This part closes the drive end of an axial piston unit and carries the plate whose tilt sets its flow. Datum: shaft axis; x outward from the casing joint, z up, in mm.

- Casing: bore 176, 25 deep; four M20 through-bolts at y ±67, z 104 and -92; an 8 mm spring pin at y 0, z 106 that stands 8 out of the joint.
- Engine housing: flat face at x 37, bore 180, four M20 on a 250 circle, 30° above and below horizontal.
- Tilting plate: axis at x -83; two rockers of radius 68 at y ±36 to ±66. Thrust 98 kN, up to 80 kN on one rocker.
- Oil at 343 bar arrives through the joint at z -98, at y 31 in one unit and y -31 in the other, always on the loaded side. It must reach that side's rocker at y ±60, z 4.
- Roller bearing 110 × 27 from x -3, loaded with 17 kN.
- Seal cover: 158 diameter from x 30, four M8 at y and z ±44.
- An M20 stop screw at z 135 pushes outward with 59 kN.
- 3,000 a year, outdoors.

Thrust, bearing load and mounting all meet in this piece, so I make it in one: sand-cast ductile iron, cast cradle down, so that dross rises away from the sliding faces. The rooms open to one side or the other, so no core is needed.

Two pads carry the rockers. 80 kN on about 30 × 91 mm is 29 MPa, too much for sliding iron without help, so pressure oil goes to the loaded pad. Either may be the loaded one, so both sides have the same straight drillings: in from the joint, up a slanted 5 mm way, across, and out through a 4 mm hole. Plugs close their outer ends. The cradle is ground after milling, and the pads' inner flanks guide the plate sideways.

The flange is 37 mm thick. Seats 21 mm deep sink the 20 mm heads of the casing's bolts below the mounting face, with 16 mm of iron under them. The spigot into the casing has 0.12 mm play. A hump over the stop screw gives its thread 20 mm of length.

The model, in CadQuery:

```python
"""Swash support. x is 268 more here than in the brief: the casing joint lies at CASING_X."""

import cadquery as cq
from math import cos, radians, sin, tan

CASING_X = 268
HUMP_X = 288
FLANGE_X = 305
BARREL_D, HUMP_D, HUMP_Z = 204, 166, 80
SPIGOT_D, SPIGOT_X, RECESS_D, RECESS_X = 180, 313, 158, 298
MOUNT_CIRCLE, MOUNT_ANGLE, MOUNT_HOLE = 250, 30, 22
TIE_BOLTS = [(y, z) for y in (-67, 67) for z in (104, -92)]
TIE_SEAT_X = 284
COVER_SCREWS = [(y, z) for y in (-44, 44) for z in (-44, 44)]
MOUNT_HOLES = [(i * MOUNT_CIRCLE / 2 * cos(radians(MOUNT_ANGLE)), k * MOUNT_CIRCLE / 2 * sin(radians(MOUNT_ANGLE)))
               for i in (-1, 1) for k in (-1, 1)]
FLANGE_HALF = [(0, -94, 30), (32, -114, 25), (79, -113, 22), (129, -72, 20), (129, -26, 20), (108, 0, 16),
               (129, 26, 20), (129, 77, 20), (78, 127, 20), (36, 127, 12), (20, 99, 20)]
STOCK = 3
DRAFT = 1.2
LEAD_IN = 1.2
LEAD_ANGLE = 30
PLUG_DEPTH = 10
POINT, GUN_POINT = 0.5 / tan(radians(70)), 0.3  # length of a 140 degree drill's point and of a gun drill's, in diameters
OUTER_MOUTH_D = 176
SPIGOT_PLAY = 0.12
BEARING_X = 265
BEARING_D = 110
PIVOT_X = 185
CRADLE_R = 68
CRADLE_Y = 36
SERVO_Z = 135
WAY_D = 5
FEED_X, FEED_Y, FEED_Z, FEED_ANGLE = 286, 31, -98, 30  # delivery oil on its way to the cradle
OUT = (1, 0, 0)
IN = (-1, 0, 0)
M8 = (8, 1.25)
M20 = (20, 2.5)
M8F = (8, 1)


def along(at, way, length):
    return cq.Vector(at) + cq.Vector(way) * length


def sunk(at, way, d, depth):
    """A flat-bottomed hole."""
    return cq.Solid.makeCylinder(d / 2, depth, cq.Vector(at), cq.Vector(way))


def drilled(at, way, d, depth, point=POINT):
    """A hole with the drill's point at its end."""
    tip = cq.Solid.makeCone(d / 2, 0, point * d, along(at, way, depth), cq.Vector(way))
    return sunk(at, way, d, depth).fuse(tip)


def tapped(at, way, thread, depth):
    d, pitch = thread
    return sunk(at, way, d, depth).fuse(drilled(at, way, round(d - pitch, 1), depth + 2 * pitch))


def plugged(at, way):
    """The mouth of an oil way, tapped for a taper plug."""
    return tapped(at, way, M8F, PLUG_DEPTH)


def mouth_d(d):
    return d + 2 * LEAD_IN * tan(radians(LEAD_ANGLE))


def polar(r, angle):
    return r * cos(radians(angle)), r * sin(radians(angle))


def box_corners(u0, v0, u1, v1, r=0):
    return [(u0, v0, r), (u1, v0, r), (u1, v1, r), (u0, v1, r)]


def both_halves(half):
    return half + [(-u, *rest) for u, *rest in half[::-1] if u]


def outline(corners):
    """Draws a polygon with rounded corners."""
    face = cq.Face.makeFromWires(cq.Wire.makePolygon([cq.Vector(u, v, 0) for u, v, r in corners], close=True))
    for u, v, r in corners:
        corner = min(face.Vertices(), key=lambda p: (p.Center() - cq.Vector(u, v, 0)).Length)
        face = face.fillet2D(r, [corner])
    return face.outerWire()


def drafted(corners, reach):
    """Raises an outline from the parting plane, with draft."""
    foot = outline(corners)
    end = foot.offset2D(-abs(reach) * tan(radians(DRAFT)), "intersection")[0].moved(cq.Location(cq.Vector(0, 0, reach)))
    parting = cq.Plane.named("YZ", (CASING_X - STOCK, 0, 0))
    return cq.Solid.makeLoft([foot, end], True).moved(parting.location)


def across_shaft(x):
    return cq.Workplane("YZ", origin=(x, 0, 0))


def cradle_feed(body, sign):
    """The drillings from one of the casing's galleries to the cradle's pad on that side."""
    across, slant = (0, -sign, 0), (0, *polar(1, 90 - sign * FEED_ANGLE))
    side, edge = (FEED_X, sign * 110, 4), along((FEED_X, sign * FEED_Y, FEED_Z), slant, -11.5)
    for hole in (
        drilled((CASING_X, sign * FEED_Y, FEED_Z), OUT, 4, FEED_X - CASING_X),  # inlet
        sunk(along(edge, slant, -4), slant, 10, 4),  # slant seat
        plugged(edge, slant),
        drilled(edge, slant, WAY_D, 132, GUN_POINT),  # slant way
        sunk(along(side, across, -10), across, 10, 10),  # plug seat
        plugged(side, across),
        drilled(side, across, WAY_D, 50),  # oil way
        drilled((PIVOT_X + CRADLE_R - 1, sign * 60, side[2]), OUT, 4, 35),  # pad way
    ):
        body = body.cut(hole)
    return body


def support_pattern():
    parting_x = CASING_X - STOCK
    # hump over the stop screw
    pattern = (
        across_shaft(parting_x)
        .center(0, HUMP_Z - 1)
        .circle(HUMP_D / 2)
        .extrude(HUMP_X - CASING_X + STOCK + 2, taper=3)
        .faces(">X").edges().fillet(4)
    )
    pattern = pattern.union(drafted(both_halves(FLANGE_HALF), FLANGE_X - CASING_X + 2 * STOCK))
    pattern = pattern.union(
        across_shaft(parting_x).circle(SPIGOT_D / 2 + STOCK + 1).extrude(SPIGOT_X - parting_x, taper=DRAFT)
    )
    pattern = pattern.union(across_shaft(parting_x).circle(OUTER_MOUTH_D / 2 + STOCK).extrude(-5))
    for y in (-67, CRADLE_Y - STOCK):  # the cradle's two pads
        pattern = pattern.union(drafted(box_corners(y, -42, y + 34, 52, 6), -34))
    return pattern


piece = support_pattern()

# flange face and casing joint, each round its spigot
piece = piece.cut(across_shaft(FLANGE_X).circle(BARREL_D).circle((SPIGOT_D - 0.03) / 2).extrude(20))
piece = piece.cut(across_shaft(CASING_X).circle(BARREL_D).circle((OUTER_MOUTH_D - SPIGOT_PLAY) / 2).extrude(-50))

# cover recess, bearing seat with its lead-in and relief, shaft hole
piece = piece.cut(
    cq.Workplane("XY")
    .polyline([
        (BEARING_X - 36, 0),
        (SPIGOT_X + 5, 0),
        (SPIGOT_X + 5, RECESS_D / 2),
        (RECESS_X, RECESS_D / 2),
        (RECESS_X, mouth_d(BEARING_D) / 2),
        (RECESS_X - LEAD_IN, BEARING_D / 2),
        (BEARING_X, BEARING_D / 2),
        (BEARING_X, 96 / 2),
        (BEARING_X - 1, 96 / 2),
        (BEARING_X - 1, 68 / 2),
        (BEARING_X - 36, 68 / 2),
    ])
    .close()
    .revolve(360, (0, 0, 0), (1, 0, 0))
)

# cradle and its flanks
piece = piece.cut(cq.Workplane("XZ", origin=(PIVOT_X, 0, 0)).circle(CRADLE_R).extrude(70, both=True))
piece = piece.cut(
    across_shaft(261.5).center(0, 4).rect(2 * CRADLE_Y, 120).extrude(-50).edges("|X").fillet(10)
)

# mounting holes and tie bolts
piece = piece.cut(across_shaft(FLANGE_X).pushPoints(MOUNT_HOLES).circle(MOUNT_HOLE / 2).extrude(-40))
piece = piece.cut(across_shaft(FLANGE_X).pushPoints(TIE_BOLTS).circle(33 / 2).extrude(TIE_SEAT_X - FLANGE_X))
piece = piece.cut(across_shaft(FLANGE_X).pushPoints(TIE_BOLTS).circle(22 / 2).extrude(-40))

# cover screws
for y, z in COVER_SCREWS:
    piece = piece.cut(tapped((RECESS_X, y, z), IN, M8, 15))

# nut seat, stop screw and spring pin
piece = piece.cut(sunk((HUMP_X + 5, 0, SERVO_Z), IN, 42, 5))
piece = piece.cut(tapped((HUMP_X, 0, SERVO_Z), IN, M20, 25))
piece = piece.cut(drilled((CASING_X, 0, 106), OUT, 8, 8))

for sign in (-1, 1):
    piece = cradle_feed(piece, sign)

result = piece
```
